Design the part that passes a robot joint's torque from its reducer to the next link. It also closes the reducer's grease space. Datum: end face of the reducer's output ring; z points to the next link, mm.

- Torque: 204 N m peak.
- Output ring: 85 outside, teeth at 64. Sixteen M4 threads on a 77 circle, half a pitch from the clocking pin; a 3 mm dowel opposite that pin.
- Next link: socket of 112 bore from z = −2 to a shoulder at z = 10. Eight radial M4 × 16 countersunk screws at z = 3.75, half a pitch from the pin, enter 10.8 below the bore. The pin is 3 mm and radial.
- The joint's fixed housing ends at z = −2.5 and must not be touched.
- The motor's hollow shaft, 26 outside, ends at z = 3.3 and spins at 3,030 rpm.
- A tube, 20 outside and 18 inside, is carried on the axis and shields cables that pass through.
- 400 a year.

Everything here is concentric, so the part is a turned disc of 6061 with drilled holes. It fills the socket from z = −2 to 10, and its 111.94 mm spigot slides in with 0.06 mm of play.

A recess 85 mm across and 2 mm deep centres it on the output ring. Sixteen M4 screws each pass on 204 / 0.0385 / 16 = 331 N. Their heads sink 4.3 mm, which leaves 5.7 mm of metal beneath. The radial threads are 13.8 mm deep and point between these screws, because the two patterns are offset by 11.25°.

Grease has two ways out. A 34 mm seat takes a lip seal that runs on the shaft. A face groove for a 67 × 1.5 mm O-ring lies between the teeth and the screw holes. Behind the seal, a 5 mm long seat holds the bonded tube, and an 18 mm bore continues the cables' way.

The part in OpenSCAD (millimetres):

```openscad
// Shoulder output flange. Here the output ring's end face is z = -2.5, and z points away from the next link.

$fn = 96;
TURNED_FN = 240;  // facets of the large turned faces
eps = 0.01;

EDGE = 0.5;  // lead-in chamfer of turned edges
PLAY = 0.06;  // off the shaft, at pilots and spigots
FINE = 0.02;  // added to the bore, at the seat of the bonded tube
PRESS = 0.02;  // off the reamed hole, at dowels
CLEAR = 4.5;  // ISO 273 clearance hole
HEAD = 7;  // ISO 4762
LENGTHS = [6, 8, 10, 12, 16, 20, 25, 30, 35, 40, 45, 50];
SEAM = 0.5;
BAND_T = 1;
SINK = 0.3;
SEAM_SCREWS = 8;
PILOT = 2;
PIN = 3;
O_GROOVE = [2, 1.15];  // face groove: width, depth

d = 125;  // barrel
band = 11.5;
screw = 4;
output_bolts = 16;  // in the circular spline
dowel_angle = 90;
past_tip = 3;  // a radial screw's blind hole goes so far past its tip
spigot_d = 112;
spline_d = 85;  // circular spline
spline_circle = 77;  // its bolt circle
tube_bore = 18;
nose_seal = [34, 4];  // outside, width
tube_d = 20;
o_ring = [67, 1.5];  // bore and cord, on the circular spline

spigot_end = -SEAM - band - EDGE;
screw_z = -SEAM - band / 2;
spline_z = -SEAM - PILOT;
tube_start = spigot_end + 1;
angles = spaced(SEAM_SCREWS);
output_angles = spaced(output_bolts, angles[0]);

radial_length = standard(d / 2 - BAND_T - SINK - spigot_d / 2 + 2 * screw);
radial_depth = radial_length - (d / 2 - BAND_T - SINK - spigot_d / 2) + past_tip;

// Even angles, the first half a pitch past the start.
function spaced(count, start = 270) = [for (k = [0 : count - 1]) start + (k + 0.5) * 360 / count];

function standard(length) = min([for (n = LENGTHS) if (n >= length) n]);

// Places on a bolt circle.
module on_circle(d, angles, z = 0) {
    for (a = angles)
        rotate([0, 0, a]) translate([d / 2, 0, z]) children();
}

// Places on a cylinder, their z pointing inward.
module radial(r, angles, z = 0) {
    for (a = angles)
        rotate([0, 0, a]) translate([r, 0, z]) rotate([0, -90, 0]) children();
}

// The turned piece, with its square outer corners broken.
module turned() {
    spigot_r = (spigot_d - PLAY) / 2;
    spline_r = spline_d / 2;
    seal_r = nose_seal[0] / 2;
    seal_z = spline_z - nose_seal[1];
    seat_r = (tube_d + FINE) / 2;
    bore_r = tube_bore / 2;
    lip = min(EDGE, (tube_start - spigot_end) / 3);

    rotate_extrude($fn = TURNED_FN)
        polygon([
            [bore_r + lip, spigot_end],
            [spigot_r - EDGE, spigot_end],
            [spigot_r, spigot_end + EDGE],
            [spigot_r, -SEAM - EDGE],
            [spigot_r - EDGE, -SEAM],
            [spline_r + EDGE, -SEAM],
            [spline_r, -SEAM - EDGE],
            [spline_r, spline_z],
            [seal_r + EDGE, spline_z],
            [seal_r, spline_z - EDGE],
            [seal_r, seal_z],
            [seat_r + EDGE, seal_z],
            [seat_r, seal_z - EDGE],
            [seat_r, tube_start],
            [bore_r + lip, tube_start],
            [bore_r, tube_start - lip],
            [bore_r, spigot_end + lip]
        ]);
}

module counterbore_hole() {
    translate([0, 0, -eps]) {
        cylinder(d = CLEAR, h = band + eps);
        cylinder(d = HEAD + 0.5, h = screw + 0.3 + eps);
    }
}

// Down from a face at z; the O-ring lies against the outer wall.
module face_groove(z) {
    outside = o_ring[0] / 2 + o_ring[1];
    rotate_extrude($fn = TURNED_FN)
        translate([outside - O_GROOVE[0], z - O_GROOVE[1]])
            square([O_GROOVE[0], O_GROOVE[1] + eps]);
}

// Tapped holes for the radial screws and the hole of the clocking pin.
module spigot_holes(depth) {
    radial(spigot_d / 2, angles, screw_z)
        cylinder(d = screw, h = depth);
    radial(spigot_d / 2, [270], screw_z)
        cylinder(d = PIN - PRESS, h = min(depth, 7));
}

difference() {
    turned();
    on_circle(spline_circle, output_angles, spigot_end)
        counterbore_hole();
    on_circle(spline_circle, [dowel_angle], spigot_end)
        translate([0, 0, -eps]) cylinder(d = PIN - PRESS, h = band + eps);
    face_groove(spline_z);
    spigot_holes(radial_depth);
}
```
